Two battery cells lie side by side in a robot car's box and are joined in series at one end by this piece. It stands in a groove 34.2 mm long, 0.6 wide and 3 deep and has to stay there by itself. With the middle of its foot as datum, the cells' axes are at x = ±9.5 and 9.3 mm up; one cell touches the piece directly, with a flat or a button end, and the other through a spring whose 14 mm foot is soldered on. Plastic sills stand 1 mm in front of its face. It passes up to 4.7 A, and 3,000 are needed each year.

The job is a short, wide conductor with two contact points, so a flat stamping is enough: nickel-plated brass C260, 0.5 mm thick, embossed and blanked from strip.

The plate is 34 mm wide and 16.3 high. That puts metal behind the whole spring foot, whose top lies at 9.3 + 7 = 16.3 mm. The section between the cells is 16.3 × 0.5 = 8.2 mm², so even 4.7 A gives only 0.6 A/mm².

Pips 1.2 mm high on both cell axes stand 0.2 mm proud of the sills and reach a flat cell end. Only one is needed as a contact, but with two the plate is symmetrical and the spring can be soldered on either side; its foot fits round the pip.

A barb of 0.3 mm on each edge bites 0.2 mm into the end of the groove.

The part in FreeCAD (millimetres):

```python
"""Link plate. Joins the two cells in series. Drawn lying flat: the middle of its foot is the origin, its height runs along +y, and the pips point to +z."""

import FreeCAD as App
import Part
from FreeCAD import Vector

CELL_D = 18.6
CELL_X = 9.5
BARB_H, BARB_TOP = 0.3, 2.2  # on the contacts' edges
CONTACT_T, CONTACT_H, CONTACT_R, TERMINAL_W, CONTACT_PIP_D, CONTACT_PIP_H = 0.5, 16.3, 2, 15, 3, 1.2
LINK_W = 2 * CELL_X + TERMINAL_W


def barbed_edge(width):
    """The right edge of a contact from its foot up: the barb bites into the end of its groove."""
    return [(width / 2, 0), (width / 2, BARB_TOP - 1.5), (width / 2 + BARB_H, BARB_TOP), (width / 2, BARB_TOP + 0.1)]


width = LINK_W
pips = [-CELL_X, CELL_X]

r, h = CONTACT_PIP_D / 2, CONTACT_PIP_H
right = barbed_edge(width) + [(width / 2, CONTACT_H)]
outline = right + [(-x, y) for x, y in right[::-1]]
plate = Part.Face(Part.makePolygon([Vector(x, y, 0) for x, y in outline + outline[:1]]))
contact = plate.extrude(Vector(0, 0, CONTACT_T))
top_corners = [
    e for e in contact.Edges
    if abs(e.CenterOfMass.y - CONTACT_H) < 1e-4 and abs(e.Length - CONTACT_T) < 1e-4
]
contact = contact.makeFillet(CONTACT_R, top_corners)

contact = contact.multiFuse(
    [Part.makeCone(r + h, r, h, Vector(x, CELL_D / 2, CONTACT_T)) for x in pips]
).removeSplitter()
for x in pips:
    contact = contact.cut(Part.makeCone(r + h, r, h, Vector(x, CELL_D / 2, 0)))

result = contact
Part.show(result)
```
